On some pickups a bolt that holds down a hitch rail has to pass through a hollow crossmember 70 mm deep, which would fold as the nut is tightened. We want a part that stands inside the crossmember around the bolt and takes the full 39 kN of clamping force in its place. The bolt is 12.7 mm in diameter, and its square neck, 18.2 mm over the corners, may enter the upper end. Wet and salt get in. We'd use 40,000 a year.

The load is pure compression along the bolt, so a length of tube with square ends is enough. It is sawn to 70 mm from drawn S355 tube, tumbled and zinc plated, and needs no tooling of its own.

The bore is 19 mm, which lets the 18.2 mm corners of the bolt's neck enter without wedging. With a 3 mm wall the outside is 25 mm and the section is 207 mm², so the clamping force gives 39,000 / 207 = 188 MPa, a little over half the yield of 355.

A 2 mm wall round the same bore would reach 296 MPa. That leaves little for an overtightened nut or an end that doesn't sit quite flat.

The model, in CadQuery:

```python
"""Tube spacer."""

import cadquery as cq

TUBE_L, TUBE_D = 70, 25  # keeps a hollow crossmember from being crushed
TUBE_WALL = 3  # the bore clears the corners of the bolt's neck

result = (
    cq.Workplane("XY")
    .circle(TUBE_D / 2)
    .circle(TUBE_D / 2 - TUBE_WALL)
    .extrude(TUBE_L / 2, both=True)
)
```
